One folding arm of a camera drone needs its upper shell, 50,000 a year, which carries a rotor and its geared motor; a separate cover, 1.2 mm thick, closes it from below and presses the motor up with a rubber pad. From the rotor axis at the pod's base, x outward: the motor, a can of 10 x 20 mm that loses 1.5 W, lies along x at z 5.5 with its face at x -13.2 and drives a crown gear of 10.3 mm radius on a 2 mm rotor shaft in two 2 x 5 x 2.3 mm bearings, and the hinge axis is at (-96.6, 10.7), where a 4 mm pin enters from above through a 6 x 2 mm O-ring and meets a post of the body at z 6.3. The open arm's root rests its -y flank on a stop of the body, about 13 mm out from the hinge. A sprung leaf with a V groove 0.6 mm deep stands 6.4 mm from the hinge axis, at 199° from x with the arm open, and should hold the arm open and folded, 109.3° further anticlockwise from above; two 0.9 mm leads pass the hinge, the rotor lifts 1.15 N, and a hand may push 10 N sideways at it.

Gear mesh comes first: motor and rotor shaft must keep their distance, so both take their place from this one ABS moulding. A tower takes the bearings from both ends in 5.2 mm bores, where six crush ribs at each end reach in to 4.9 mm and grip without a tight tolerance. Two saddles with end stops locate the can from above, and the cover's pad holds it up in them against the push of the gear.

Six slots of 3.6 x 2 mm over the can let the rotor's wash cool it, with 0.3 mm of air round it between the saddles.

Walls are 1.2 mm, but the flanks of the root are 2.2 mm, since the sideways push bends the arm most there. The drum at the hinge is about 12 mm wide. Two lobes on it reach 7.0 mm from the axis and fill the groove, one in each position. Inside, a 6 mm sleeve surrounds the pin and keeps the leads off it; they leave through a window in the drum's side. Five bosses take the cover's screws from below.

The part in FreeCAD (millimetres):

```python
"""Front left arm."""

import math
import FreeCAD as App
import Part
from FreeCAD import Vector

WALL = 1.2
DRAFT, BOSS_DRAFT = 1.0, 0.6
SEAM, RUN = 0.1, 0.2  # play at lips and notches, and of moulded running fits
LEAD_IN = 0.4  # chamfer on pins, posts and their bores
SMALL = (1.4, 1.1, 1.6, 2.9, 3.2, 4.7)
LARGE = (1.7, 1.35, 1.9, 3.5, 4.0, 5.6)
LONG = 5
TUBE = 3.4  # height of the tube that sinks a small screw's head
PIVOT = (-96.6, 10.7)  # the hinge axis in the arm's frame
SWEEP = -19  # the open arm against the drone's crosswise axis
FOLD = 109.3
TONGUE = 3.5  # underside of the arm's root
DRUM = 6.2  # radius round the hinge
BACK = [(-10, 11.6), (-78, 14.5)]  # heights of the arm's back
CRANK = ((-83, -6.9), (-68.8, 10.2))  # the step under the root
TONGUE_EDGE = ((-83, -6.9), (-73, 8.9))  # where the root's two flanks start
ARM_SCREWS = [(-49.8, 0), (-75, -4), (-65.3, 5.6)]
CUP = (8, 5.8)  # the cover's part of the drum: its reach from the hinge axis, and its height
ROOT_WALL = 2.2
ROOT_REACH = 11
WIRE_WINDOW, SLEEVE_D = 134, 6  # the way in which the leads leave the drum, and the sleeve that keeps them off the pin
DETENT_WAY = 180
DETENT_FACE, DETENT_DEPTH, LOBE_NOSE = 6.4, 0.6, 0.4  # from the hinge axis; the lobes' flanks lie at 45 degrees
LOBE_TOP = 12
ARM_HALF, ARM_DRAFT = 8.6, 0.7
ARM_VENT = (3.6, 1.3)
ARM_VENT_PITCH = 6.4
ARM_VENT_Y = 3.6
POD_R, POD_CREASE, POD_TOP, POD_TOP_R = 13.2, 16.5, 21, 11.2
EAR_Y, EAR_STEP, EAR_HEIGHT = 13.6, 11.5, 16.8  # screw columns on the pod
POST_RISE = 2.8
RING = (6, 2)
MOTOR_D = 10
MOTOR_LENGTH = 20
MOTOR_FACE, MOTOR_Z, MOTOR_AIR = -13.2, 5.5, 0.3
MOTOR_MIDDLE = MOTOR_FACE - MOTOR_LENGTH / 2
SADDLE = (1.4, 0.9, 0.8)  # at each end of the motor: its length, that of its end stop, and its reach under the axis
BEARING, TOWER_D, TOWER_BOTTOM = (2, 5, 2.3), 7.4, 10.3  # 682ZZ

XZ = App.Placement(Vector(0, 0, 0), App.Rotation(Vector(1, 0, 0), 90))
YZ = App.Placement(Vector(0, 0, 0), App.Rotation(Vector(1, 1, 1), 120))


def placed(shape, placement):
    return shape.transformed(placement.toMatrix())


def frame(x, y, angle=0):
    """A frame at (x, y), turned about z."""
    return App.Placement(Vector(x, y, 0), App.Rotation(Vector(0, 0, 1), angle))


def lean(height, draft=DRAFT):
    return abs(height) * math.tan(math.radians(draft))


def both(half):
    """An outline from its half at +x."""
    return [*half, *((-c[0], *c[1:]) for c in reversed(half) if c[0])]


def outline(corners, z=0.0, inset=0.0):
    """A closed wire at height z through corners (x, y) or (x, y, radius), drawn in by inset."""
    points = [Vector(c[0], c[1], z) for c in corners]
    pairs = list(zip(points, points[1:] + points[:1]))
    ways = [(b - a).normalize() for a, b in pairs]
    hand = math.copysign(1, sum(a.cross(b).z for a, b in pairs))
    ends = []
    for corner, point, before, after in zip(corners, points, ways[-1:] + ways, ways):
        turn = math.atan2(before.cross(after).z, before.dot(after))
        point = point + Vector(0, 0, hand).cross(before + after) * (inset / (1 + before.dot(after)))
        radius = max(corner[2] - inset * math.copysign(1, turn * hand), 0.3) if len(corner) > 2 and corner[2] else 0
        reach = radius * math.tan(abs(turn) / 2)
        start, end = point - before * reach, point + after * reach
        cosine = math.cos(turn / 2)
        middle = ((start + end) * 0.5 + point * cosine) * (1 / (1 + cosine))
        ends.append((start, middle, end))
    edges = []
    for (start, middle, end), following in zip(ends, ends[1:] + ends[:1]):
        if (end - start).Length > 1e-6:
            edges.append(Part.Arc(start, middle, end).toShape())
        edges.append(Part.LineSegment(end, following[0]).toShape())
    return Part.Wire(edges)


def prism(corners, z0, z1, draft=0.0, inset=0.0):
    """An outline at z0, carried up or down to z1 and narrowing by the draft."""
    if not draft:
        return Part.Face(outline(corners, z0, inset)).extrude(Vector(0, 0, z1 - z0))
    return Part.makeLoft([outline(corners, z0, inset), outline(corners, z1, inset + lean(z1 - z0, draft))], True, True)


def rectangle(x0, x1, y0, y1, radius=0):
    return [(x0, y0, radius), (x1, y0, radius), (x1, y1, radius), (x0, y1, radius)]


def slab(x0, x1, y0, y1, z0, z1, draft=0.0, radius=0):
    return prism(rectangle(x0, x1, y0, y1, radius), z0, z1, draft)


def peg(x, y, z0, z1, d, draft=0.0):
    """A round boss or core pin of diameter d at z0, narrowing toward z1."""
    base, way = Vector(x, y, z0), Vector(0, 0, math.copysign(1, z1 - z0))
    if not draft:
        return Part.makeCylinder(d / 2, abs(z1 - z0), base, way)
    return Part.makeCone(d / 2, d / 2 - lean(z1 - z0, draft), abs(z1 - z0), base, way)


def boss(x, y, tip, root, d):
    """A post of diameter d at its tip, thickening toward its root."""
    return peg(x, y, tip, root, d, -BOSS_DRAFT)


def rib(x0, x1, y0, y1, tip, root, radius=0):
    """A rib of this outline at its tip, thickening toward its root."""
    return slab(x0, x1, y0, y1, tip, root, -BOSS_DRAFT, radius)


def rod(x0, x1, y, z, d):
    """A cylinder along x."""
    return placed(Part.makeCylinder(d / 2, x1 - x0, Vector(y, z, x0)), YZ)


def across_x(profile, x0, x1):
    """A side profile (y, z), carried from x0 to x1."""
    return placed(prism(profile, x0, x1), YZ)


def across_y(profile, y0=-40, y1=40):
    """A profile (x, z), carried from y0 to y1."""
    return placed(prism(profile, -y1, -y0), XZ)


def turned(profile):
    """A solid of revolution: (radius, z) about Z."""
    return placed(Part.Face(outline(profile)), XZ).revolve(Vector(0, 0, 0), Vector(0, 0, 1), 360)


def pilot(x, y, mouth, depth, screw):
    """The cored hole of a thread-forming screw, with a lead-in."""
    r = screw[1] / 2
    return turned([(0, -0.01), (r + 0.2, -0.01), (r, 0.25), (r, depth), (0, depth)]).translated(Vector(x, y, mouth))


def flank(k):
    """Start and direction of the root's front (0) or rear (1) flank, which runs to the drum as a tangent."""
    start = Vector(*TONGUE_EDGE[k])
    reach = Vector(*PIVOT) - start
    angle = (1, -1)[k] * math.degrees(math.asin(DRUM / reach.Length))
    return start, App.Rotation(Vector(0, 0, 1), angle).multVec(reach).normalize()


def arm_plan():
    (a, way_a), (b, way_b) = flank(0), flank(1)
    corner = a + way_a * ((b - a).cross(way_b).z / way_a.cross(way_b).z)
    root = [(b.x, b.y, 2), (corner.x, corner.y, DRUM), (a.x, a.y, 2)]
    flare = [(-54, ARM_HALF, 40), (*CRANK[1], 2)]
    return [(-5, -ARM_HALF, 2), (-5, ARM_HALF, 2), *flare, *root, (-71, -ARM_HALF, 30)]


def crank_frame():
    """A frame on the step under the root, with y along the step and x toward the pod."""
    (ax, ay), (bx, by) = CRANK
    return frame(ax, ay, math.degrees(math.atan2(by - ay, bx - ax)) - 90)


def under_arm(rise=0.0):
    """All that lies under the arm's underside, raised by rise; with WALL it ends at the seam between cover and shell."""
    base = Part.makeBox(230, 140, 90 + rise, Vector(-160, -70, -90))
    top, face = TONGUE + rise, rise + 0.3
    step = across_y([(face + lean(top + 5, 2), -5), (face, top), (-110, top), (-110, -5)], -110, 110)
    return base.fuse(placed(step, crank_frame())).removeSplitter()


def arm_form(wall=0.0):
    """Beam, drum and pod of a left arm, from just under its base; with a wall, the room inside."""
    side = [(0, -4), (0, BACK[0][1] - wall), *((x, z - wall, 30) for x, z in BACK), (-115, BACK[-1][1] - wall), (-115, -4)]
    beam = prism(arm_plan(), -1 - wall, 28, ARM_DRAFT, wall).common(across_y(side)).Solids[0]
    if not wall:
        roof = [face for face in beam.Faces if face.CenterOfMass.z > BACK[0][1] - 0.5]
        edges = [edge for face in roof for edge in face.Edges]
        beam = beam.makeFillet(0.7, [edge for edge in edges if sum(edge.isSame(other) for other in edges) == 1])
    pod = turned([(0, -1.2 - wall), (POD_R - wall, -1.2 - wall), (POD_R - wall - lean(POD_CREASE), POD_CREASE - 0.2 * wall), (POD_TOP_R - 0.85 * wall, POD_TOP - wall), (0, POD_TOP - wall)])
    return beam.fuse(pod).removeSplitter()


def arm_screws():
    """x, y and the height of the tube's top for the five screws of an arm cover."""
    return [(x, y, TUBE) for x, y in [*ARM_SCREWS, (0, EAR_Y), (0, -EAR_Y)]]


def detent_vee(half):
    """Nose and +x flank of a lobe that points along y, out to this half width."""
    apex = DETENT_FACE + DETENT_DEPTH + LOBE_NOSE * (math.sqrt(2) - 1)
    return [(0, apex, LOBE_NOSE), (half, apex - half)]


def lobes():
    """The two lobes on the drum of a left arm."""
    top, bottom, inside = LOBE_TOP, TONGUE + CUP[1] - 0.5, sum(RING) / 2 + RING[1] / 2 + RUN
    lobe = prism(both([*detent_vee(1.3), (2.2, inside + 0.2), (2.2, inside - 0.5), (0, inside)]), top, bottom, -BOSS_DRAFT)
    lobe = lobe.common(turned([(0, bottom), (DETENT_FACE + 2, bottom), (DETENT_FACE + 2, top - 1.6), (DETENT_FACE + 0.3, top + 0.1), (0, top + 0.1)]))
    return [placed(lobe, frame(*PIVOT, DETENT_WAY - 90 - SWEEP - fold)) for fold in (0, FOLD)]


def cup_room():
    """The part of the drum that belongs to the arm's cover."""
    reach, height = CUP
    end, top = crank_frame().inverse().multVec(Vector(*PIVOT)).x + reach, TONGUE + height
    return placed(across_y([(end, TONGUE), (end - lean(height, 2), top), (-60, top), (-60, TONGUE)], -40, 60), crank_frame())


def wire_window():
    return placed(slab(3, 9, -2.6, 2.6, TONGUE + POST_RISE, TONGUE + 8), frame(*PIVOT, WIRE_WINDOW))


def root_liner():
    """What thickens the shell's flanks between the drum and the first screws."""
    rooms = [prism(arm_plan(), -3, 28, ARM_DRAFT, ROOT_WALL), peg(*PIVOT, 30, -3, 2 * DRUM - WALL, -BOSS_DRAFT), *(peg(x, y, z, -3, SMALL[5] + SEAM, -DRAFT) for x, y, z in arm_screws()[1:3])]
    return placed(slab(-40, ROOT_REACH, -40, 60, 27, -2, BOSS_DRAFT), crank_frame()).cut(rooms)


def motor_room():
    """The motor with the air round it."""
    return rod(MOTOR_FACE - MOTOR_LENGTH - MOTOR_AIR, MOTOR_FACE + MOTOR_AIR, 0, MOTOR_Z, MOTOR_D + 2 * MOTOR_AIR)


def arm_shell():
    (px, py), top = PIVOT, BACK[-1][1]
    axis, roof = MOTOR_Z, POD_TOP
    sleeve_end = TONGUE + POST_RISE + 0.3
    r, bore, width = SMALL[5] / 2 - 0.05, BEARING[1] / 2 + SEAM, BEARING[2]
    column = turned([(0, TUBE), (r, TUBE), (r - 0.15, EAR_STEP - 0.4), (1.55, EAR_STEP), (1.45, EAR_HEIGHT - 0.5), (1, EAR_HEIGHT), (0, EAR_HEIGHT)])
    columns = [column.translated(Vector(0, s * EAR_Y, 0)) for s in (1, -1)]
    web = slab(-1.1, 1.1, -EAR_Y, EAR_Y, TUBE + 1, EAR_HEIGHT - 0.8, DRAFT)
    shell = arm_form().fuse([*columns, web, peg(px, py, top - 0.5, top + 0.7, RING[0] + 0.2, 5), *lobes()]).removeSplitter()
    tubes = [peg(0, s * EAR_Y, 0, TUBE, SMALL[5] + 2 * SEAM) for s in (1, -1)]
    shell = shell.cut([arm_form(WALL).cut(root_liner()), under_arm(WALL), cup_room(), wire_window(), *tubes]).removeSplitter()

    # slots over the motor, through which the rotor blows
    shell = shell.cut(motor_room()).removeSplitter()
    half_x, half_y = ARM_VENT[0] / 2, (ARM_VENT[1] + 0.7) / 2
    slots = []
    for i in (-1, 0, 1):
        for y in (-ARM_VENT_Y, ARM_VENT_Y):
            x = MOTOR_MIDDLE + i * (ARM_VENT_PITCH - 0.8)
            slots.append(slab(x - half_x, x + half_x, y - half_y, y + half_y, axis, axis + 15, radius=0.5))
    shell = shell.cut(slots).removeSplitter()

    # bearing tower, the motor's saddles with their end stops, screw bosses, and the sleeve round the hinge pin
    length, stop, reach = SADDLE
    ends = [MOTOR_MIDDLE + s * (MOTOR_LENGTH / 2 + SEAM) for s in (1, -1)]
    seat = slab(ends[1] - 2, ends[0] + 2, -MOTOR_D / 2 + 0.02, MOTOR_D / 2 - 0.02, axis - 5, axis)
    seat = seat.fuse([rod(ends[1], ends[0], 0, axis, MOTOR_D - 0.04), slab(ends[1] - 2, ends[0] + 2, -4.5, 4.5, axis - 1, axis + 2)]).removeSplitter()
    seat = seat.fuse(across_x([(-MOTOR_D / 2 - LEAD_IN, axis - reach - 0.1), (MOTOR_D / 2 + LEAD_IN, axis - reach - 0.1), (0, axis - reach - 0.1 + MOTOR_D / 2 + LEAD_IN)], ends[1], ends[0])).removeSplitter()
    saddles = [rib(x - s * length, x + s * stop, -10, 10, axis - reach, 30).cut(seat) for x, s in zip(ends, (1, -1))]
    posts = [rib(x - 1.6, x + 1.6, min(y - 1.6, 3 * y), max(y + 1.6, 3 * y), z, 30, 1.55) if y else boss(x, y, z, 30, SMALL[4]) for x, y, z in arm_screws()[:3]]
    room = arm_form(WALL / 2)
    low = TOWER_BOTTOM
    shell = shell.fuse([boss(0, 0, low, roof - 0.5, TOWER_D), *(shape.common(room) for shape in (*saddles, *posts)), boss(px, py, sleeve_end, top - 0.5, SLEEVE_D)]).removeSplitter()
    shell = shell.cut(turned([(0, low - 0.01), (bore + 0.25, low - 0.01), (bore, low + 0.3), (bore, low + width), (2.1, low + width), (2, roof - width), (bore, roof - width), (bore, roof - 0.3), (bore + 0.25, roof + 0.01), (0, roof + 0.01)])).removeSplitter()

    # crush ribs that grip the bearings
    crush_ribs = []
    for mouth, way in ((low + 0.1, 1), (roof - 0.1, -1)):
        crush_rib = turned([(0, mouth), (0.25, mouth), (0.5, mouth + 0.5 * way), (0.5, mouth + (width + 0.2) * way), (0, mouth + (width + 0.2) * way)])
        crush_rib = crush_rib.translated(Vector(BEARING[1] / 2 + 0.46, 0, 0))
        crush_ribs += [crush_rib.rotated(Vector(0, 0, 0), Vector(0, 0, 1), 60 * i) for i in range(6)]
    shell = shell.fuse(crush_ribs).removeSplitter()

    low, high, r = sleeve_end - 0.1, top + 0.7, (LARGE[4] + 0.25) / 2
    wide = r + lean(high - low, BOSS_DRAFT)
    pin_bore = turned([(0, low), (r, low), (wide, high - LEAD_IN), (wide + LEAD_IN + 0.1, high + 0.1), (0, high + 0.1)])
    shell = shell.cut(pin_bore.translated(Vector(px, py, 0))).removeSplitter()
    return shell.cut([pilot(x, y, z, LONG - 0.5, SMALL) for x, y, z in arm_screws()]).removeSplitter()


result = arm_shell()
Part.show(result)
```
